A pipe vise needs 5,000 clamping screws a year, each pressing on the jaw below with 10 kN from 25 N m at a 9.5 mm cross bar. The screw is put in from above through a fixed boss with a Tr22x3 thread, 19 mm bore and 35 mm long, of which the lowest 4 mm and top 2 mm are coned. Taking the jaw's 10 mm wide back edge as datum, the boss's underside lies from 13 to 86.5 mm above it over the stroke; a crosshead bolted round the screw's end has a pocket 17.8 mm across and 5.4 mm high on that edge, then a 14.8 mm opening up to 13 mm, and the screw must lift it when opening.

Medium carbon steel C45, turned from 22 mm bright bar, gives the thread's outside and the plain head without turning either. The lower end is a 17 mm button, 5 mm high, which passes the 19 mm bore and still catches the crosshead's lip. Its edge is bevelled to leave a 10 mm end face, so contact stays on the jaw's edge and near the axis, where friction costs least. Less the 3 mm centre hole, that face carries 10 kN at 140 MPa, and it is induction hardened against wear.

The 14 mm neck sees 65 MPa. The thread runs from 17 to 125 mm above the tip, which keeps it through the boss at the bottom of the stroke. At the very top it starts 4 mm inside the boss, so the last turn there is partly empty. A 10 mm cross hole at 150.5 mm takes the bar and keeps its axis 29 mm above the boss at the lowest point.

CAD program (CadQuery, mm):

```python
"""Screw, tip down; the tip and the jaw's back edge, from which the brief measures, lie at Z = 83."""

from math import radians, tan
import cadquery as cq

SCREW_D, PITCH, THREAD_ANGLE = 22, 3, 30
SCREW_ROOT = 18.5
ROOT_FLAT = 1.04
SCREW_TIP, THREAD_FROM, THREAD_TO, SCREW_TOP = 83, 100, 208, 248
NECK_D, NECK_CORNER, CENTRE_D, SCREW_CHAMFER, THREAD_CHAMFER = 14, 0.5, 3, 1, 2
BUTTON_D, BUTTON_H, THRUST_D, BUTTON_CROWN = 17, 5, 10, 1.5  # its hard, crowned end presses on the back of the upper jaw
BAR_HOLE = 10
BAR_Z = 233.5


def thread_grooves(root_d, mouth_d, start, turns):
    """The turns of a right-hand trapezoidal groove, whose middle passes +X at the height start."""
    mouth = ROOT_FLAT + abs(mouth_d - root_d) * tan(radians(THREAD_ANGLE / 2))
    turn = (
        cq.Workplane("XZ")
        .polyline([(root_d / 2, -ROOT_FLAT / 2), (mouth_d / 2, -mouth / 2), (mouth_d / 2, mouth / 2), (root_d / 2, ROOT_FLAT / 2)])
        .close()
        .sweep(cq.Wire.makeHelix(PITCH, PITCH, root_d / 2), isFrenet=True)
    )
    return cq.Workplane().newObject([turn.val().translate(cq.Vector(0, 0, start + n * PITCH)) for n in range(turns)])


def make_screw():
    radius, button, neck, centre = SCREW_D / 2, BUTTON_D / 2, NECK_D / 2, CENTRE_D / 2
    screw = (
        cq.Workplane("XZ")
        .moveTo(0, SCREW_TIP + centre)
        .lineTo(centre, SCREW_TIP)
        .lineTo(THRUST_D / 2, SCREW_TIP)
        .lineTo(button, SCREW_TIP + BUTTON_CROWN)
        .lineTo(button, SCREW_TIP + BUTTON_H)
        .lineTo(neck + NECK_CORNER, SCREW_TIP + BUTTON_H)
        .tangentArcPoint((-NECK_CORNER, NECK_CORNER))
        .lineTo(neck, THREAD_FROM - NECK_CORNER)
        .tangentArcPoint((NECK_CORNER, NECK_CORNER))
        .lineTo(radius - THREAD_CHAMFER, THREAD_FROM)
        .lineTo(radius, THREAD_FROM + THREAD_CHAMFER)
        .lineTo(radius, SCREW_TOP - SCREW_CHAMFER)
        .lineTo(radius - SCREW_CHAMFER, SCREW_TOP)
        .lineTo(centre, SCREW_TOP)
        .lineTo(0, SCREW_TOP - centre)
        .close()
        .revolve(360, (0, 0), (0, 1))
    )
    bar_hole = cq.Workplane("YZ", origin=(0, 0, BAR_Z)).circle(BAR_HOLE / 2).extrude(SCREW_D, both=True)
    grooves = thread_grooves(SCREW_ROOT, SCREW_D + 1, THREAD_FROM - PITCH, (THREAD_TO - THREAD_FROM) // PITCH + 1)
    return screw.cut(bar_hole).cut(grooves)


result = make_screw()
```
